Six fibre adapters sit in the 1 mm front wall of a steel cassette, and their screws need something to pull against on the inside. That is this part's job, in 4,000 cassettes a year, one in each.

Datum: the wall's inner face and the centre of the row. The adapters are at 15.3 mm pitch. Their bodies, 9.5 wide and 13 high, stand 11.9 mm in from the wall. Each has two M2 screws, 9 mm above and below centre, whose ends reach 3.6 mm inside the wall. A cord can pull one adapter forward with 40 N.

The space inside is 99.6 mm wide and 26.6 high, centred on the row. The part goes in from the open underside after the adapters are in place. Lips on both sides, 77.6 mm apart, begin 19 mm behind the wall. Dry indoor air.

One frame for all twelve screws saves holding loose nuts inside the box. It is DC01 steel, laser cut, drilled and tapped in a jig, then zinc plated.

Thickness comes from the thread. At 2 mm an M2 screw has five pitches, and its end still shows 1.6 mm beyond. A 40 N pull is 20 N a screw, light work for that thread.

A single window of 86.4 × 13.4 mm clears the row by 0.2 mm on each side, so the frame slips over all six bodies at once. The outside is 90.8 × 22.4 mm, which leaves 2.2 mm from each hole's centre to the edge. It is wider than the gap between the lips, but there are 7 mm between the adapters' ends and the lips, and the 2 mm plate passes there. The unbroken rails above and below the window also stiffen the wall across its cut-outs.

CAD program (OpenSCAD, mm):

```openscad
// LC nut plate.

$fn = 96;

NUT_PLATE_T = 2;  // one diameter of thread behind each adapter screw
NUT_PLATE_RIM = 2.2;
PORTS = 6;
PORT_PITCH = 15.3;
LC_W = 9.5;
LC_H = 13;
LC_SCREWS = 18;
CUTOUT_PLAY = 0.4;  // in the window's width and height: 0.2 on each side of the row
PORT_XS = [for (i = [0 : PORTS - 1]) (PORTS - 1) / 2 * PORT_PITCH - i * PORT_PITCH];  // port 1 is on the right
SCREW_D = 2;
CORNER_R = 1.5;

window = max(PORT_XS) - min(PORT_XS) + LC_W + CUTOUT_PLAY;

module plate() {
    linear_extrude(height = NUT_PLATE_T)
        difference() {
            offset(r = CORNER_R)
                offset(delta = -CORNER_R)
                    square([window + 2 * NUT_PLATE_RIM, LC_SCREWS + 2 * NUT_PLATE_RIM], center = true);

            square([window, LC_H + CUTOUT_PLAY], center = true);

            for (x = PORT_XS, y = [-LC_SCREWS / 2, LC_SCREWS / 2])
                translate([x, y])
                    circle(d = SCREW_D);
        }
}

plate();
```
